- Shuts the battery bay in the back of a handheld remote control. Children must not reach the two AAA cells without a tool.
- Datum: middle of the remote, on the outer face of its back; y toward the emitter, z inward, mm.
- Bay opening: x ±10.8, y −50.2 to −1.8.
- The ABS back is 1.8 thick round the bay and can be recessed to that depth, with a ledge behind.
- Two posts behind the ledge, at (0, 4) and (0, −56), have 1.6 mm pilot holes.
- Housing-screw pillars, 7.2 across with 4 mm openings, stand at (±14, −56.5).
- The cells' undersides lie at z 2.05.
- Must lie flush; the remote slides on tables and gets dropped.
- Annual quantity: 100,000.

A snap door opens with a fingernail, so this one is screwed. Two countersunk 2 mm screws go into the posts, and their heads sink into 4.4 mm cones so that nothing scratches the table.

The door is a flat plate 1.8 mm thick. It fills the recess flush and stays 0.25 mm clear of the cells. It is 23 mm wide, which laps the opening by 0.7 mm on each side.

At full width it would run into the housing-screw pillars near y −56. There it narrows to a tongue 10 mm wide that carries the lower screw. Overall it is 69 mm long.

ABS matches the housing in looks and toughness. The plate has no undercuts, and it is filled through a small gate on the inner face, where the mark is hidden.

The model, in OpenSCAD:

```openscad
// Cell door.

$fn = 96;

THIN = 1.8;
CLEAR = 2.3;  // thread-forming screws
CELL_Y = -26;
CELL_DOOR_Y = [4, -56];
eps = 0.01;

CELL_DOOR_SCREWS = [for (y = CELL_DOOR_Y) [0, y]];


module rect(x0, x1, y0, y1, r) {
    translate([x0 + r, y0 + r])
        offset(r = r)
            square([x1 - x0 - 2 * r, y1 - y0 - 2 * r]);
}


module cell_door() {
    rect(-11.5, 11.5, CELL_Y - 25.4, CELL_DOOR_Y[0] + 4.6, 2);
    rect(-5, 5, CELL_DOOR_Y[1] - 4.6, CELL_Y, 2);
}


module screw_hole() {
    translate([0, 0, -eps]) {
        cylinder(h = 1.05 + 2 * eps, r1 = 2.2 + eps, r2 = 1.15 - eps);
        cylinder(h = THIN + 2 * eps, d = CLEAR);
    }
}


difference() {
    linear_extrude(THIN) cell_door();
    for (p = CELL_DOOR_SCREWS)
        translate(p) screw_hole();
}
```
